A beam must span a wafer robot's turntable and carry the sprung pushers that centre wafers. The hand passes beneath. Datum: turning axis, turntable top; y is the hand's way out.

- Column: x −153 to −124, rear face at y −73. M4 threads (x,z): (−146,114), (−134,114), (−146,91); 4 mm dowels: (−134,88), (−148,104).
- Hand: 84 mm wide, top at z 87.
- Guide rail: 7 × 35 mm along y at x −107, base z 96, rear end y −85; M2 screws at y −77 and −62. Its moving block, 22 mm wide, reaches z 114.
- Pusher plate: x −119 to 113, top z 122; its stroke ends on the beam at y −58.
- Spring: 6 mm, axis (−52.5,114), seat y −64, on an M3 shoulder screw.

Allow 5 N at the free end. Pushers must sit within 1 mm across, 2 mm in height. Clean room, 200 a year.

Accuracy matters more than strength, so beam, rail bed and dowel holes are one piece, milled from 6061 bar. It is 266 mm long, 29 deep and 39 high.

A window from x −90 to 90, up to z 106, lets the hand pass with 19 mm above it. The bar left over the window is 16 mm high, pierced by five 19 mm holes. Even if the whole beam were as thin as at those holes, 10 × 16 mm, 5 N at 250 mm would sag it only 0.11 mm.

The tail behind the column is 14 mm thick. Dowels locate it and three screws hold it.

The guide's pocket is 25 mm wide and leaves the moving block 1.5 mm each side. The rail lies against a shoulder 1 mm high, which sets its line without measuring. A thin lid, let into the top, covers the pocket.

The spring's seat falls between two of the round holes, where the bar isn't pierced.

CAD program (CadQuery, mm):

```python
"""Bridge beam. x and y are the brief's; z = 0 is the beam's underside, 83 above the turntable's top.
The constants count heights from the robot's underside, 884 below the turntable's top."""

import cadquery as cq


def grid(xs, ys):
    return [(x, y) for x in xs for y in ys]


def both(size, middle=0):
    return middle - size, middle + size


def shifted(points, dx=0, dy=0):
    return [(x + dx, y + dy) for x, y in points]


PITCH = {2: 0.4, 3: 0.5, 4: 0.7, 5: 0.8, 6: 1, 8: 1.25}
TAP_DRILL = {2: 1.6, 3: 2.5, 4: 3.3, 5: 4.2, 6: 5, 8: 6.8}
CLEARANCE = {2: 2.4, 3: 3.4, 4: 4.5, 5: 5.5, 6: 6.6}
DOWELS = {"Dowel": (4, 10)}  # ISO 2338: diameter, length
SLIP = 0.01
SHEET_T = 1.5
BRIDGE_TOP = 1006
COLUMN_X = (-153, -124)
COLUMN_Y = (-73, -35)
BEAM_Y, BEAM_Z, BEAM_END, BEAM_CORNER, WINDOW_X, WINDOW_Z = (-87, -58), 967, 113, (9, 21), 90, 990
BEAM_SCREWS, BEAM_HOLE, BEAM_PITCH = [(-146, 998), (-134, 998), (-146, 975)], 19, 35
BEAM_DOWELS = [(-134, 972), (-148, 988)]
SOFFIT_HOLES = grid([*both(85), *((k + 0.5) * BEAM_PITCH for k in range(-2, 2))], (sum(BEAM_Y) / 2,)) + [(58, -66)]
GUIDE_X, GUIDE_POCKET, GUIDE_Z, GUIDE_WALL, GUIDE_LID, GUIDE_LID_SCREWS = -107, 25, 980, 2, (-121, -82), grid((-87,), (-78, -65))
MINI_RAIL = (7, 35, 4.8)
RAIL_LEDGE, RAIL_BED = 1, 12  # height of the shoulder that the rail is set against; width of its bed
SPRING_AT = (-52.5, 998)
SPRING_D = 6
SPRING_SEAT = 6
MINI_RAIL_END = BEAM_Y[0] + GUIDE_WALL + MINI_RAIL[1]
WAYS = {"+Y": ("XZ", 1), "-Y": ("XZ", -1), "+Z": ("XY", -1), "-Z": ("XY", 1)}  # workplane, sense of drilling along its normal


def drilled(body, way, points, level, diameter, depth):
    """Holes in the face at that level which looks that way; a point gives the two other coordinates."""
    plane, sense = WAYS[way]
    origin = (0, level, 0) if plane == "XZ" else (0, 0, level)
    drills = cq.Workplane(plane, origin=origin).pushPoints(points).circle(diameter / 2).extrude(sense * depth)
    return body.cut(drills)


def tapped(body, way, points, level, m, depth):
    """A blind thread, drilled three pitches deeper."""
    body = drilled(body, way, points, level, m, depth)
    return drilled(body, way, points, level, TAP_DRILL[m], depth + 3 * PITCH[m])


def doweled(body, way, points, level, pin="Dowel"):
    """A blind reamed hole for half a dowel, drilled deeper than the reamer goes."""
    d, length = DOWELS[pin]
    depth = length / 2 + 1
    body = drilled(body, way, points, level, d + SLIP, depth)
    return drilled(body, way, points, level, d - 0.1, depth + 1.5)


def window(x, y, width, height, corner, depth):
    """A pocket's cutter with rounded corners, sunk from the beam's top."""
    return (
        cq.Workplane("XY", origin=(x, y, top - depth))
        .box(width, height, depth, centered=(True, True, False))
        .edges("|Z")
        .fillet(corner)
    )


MINI_RAIL_Y = MINI_RAIL_END - MINI_RAIL[1] / 2
MINI_RAIL_HOLES = grid((0,), both(7.5, -2))

(back, front), top, soffit, floor = BEAM_Y, BRIDGE_TOP - BEAM_Z, WINDOW_Z - BEAM_Z, GUIDE_Z - BEAM_Z
middle, notch = (back + front) / 2, COLUMN_X[1] + 0.5

beam = (
    cq.Workplane("XY")
    .polyline([
        (COLUMN_X[0], back), (BEAM_END - BEAM_CORNER[0], back), (BEAM_END, back + BEAM_CORNER[1]), (BEAM_END, front),
        (notch, front), (notch, COLUMN_Y[0]), (COLUMN_X[0], COLUMN_Y[0]),
    ])
    .close()
    .extrude(top)
)
beam = drilled(beam, "-Z", [(notch - 3, COLUMN_Y[0] + 3)], 0, 9, top)  # clears the column's corner
beam = beam.cut(
    cq.Workplane("XY", origin=(0, middle, 0)).box(2 * WINDOW_X, front - back, soffit, centered=(True, True, False))
)
beam = drilled(beam, "-Z", [(k * BEAM_PITCH, middle) for k in range(-2, 3)], 0, BEAM_HOLE, top)
beam = drilled(beam, "-Z", SOFFIT_HOLES, soffit, CLEARANCE[3], 3)
beam = drilled(beam, "-Y", shifted(BEAM_SCREWS, 0, -BEAM_Z), back, CLEARANCE[4], COLUMN_Y[0] - back)

# the dowels, the slide's pocket and the spring's seat
beam = doweled(beam, "+Y", shifted(BEAM_DOWELS, 0, -BEAM_Z), COLUMN_Y[0])
depth = 2 * (front - back - GUIDE_WALL)
beam = (
    beam
    .cut(window(GUIDE_X, front, GUIDE_POCKET, depth, 4, top - floor - RAIL_LEDGE))
    .cut(window(GUIDE_X + (RAIL_BED - MINI_RAIL[0]) / 2, front, RAIL_BED, depth, 4, top - floor))
    .cut(window(GUIDE_X, back + GUIDE_WALL + 4, RAIL_BED + 4, 8, 3.5, top - floor))  # clears the rail's corners
    .cut(window(sum(GUIDE_LID) / 2, front, GUIDE_LID[1] - GUIDE_LID[0], depth, 4, SHEET_T))
)
beam = tapped(beam, "+Z", shifted(MINI_RAIL_HOLES, GUIDE_X, MINI_RAIL_Y), floor, 2, 5)
beam = tapped(beam, "+Z", GUIDE_LID_SCREWS, top - SHEET_T, 3, 7)
seat = shifted([SPRING_AT], 0, -BEAM_Z)
beam = drilled(beam, "+Y", seat, front, SPRING_D + 1, SPRING_SEAT)
beam = tapped(beam, "+Y", seat, front - SPRING_SEAT, 3, 8)

result = beam
```
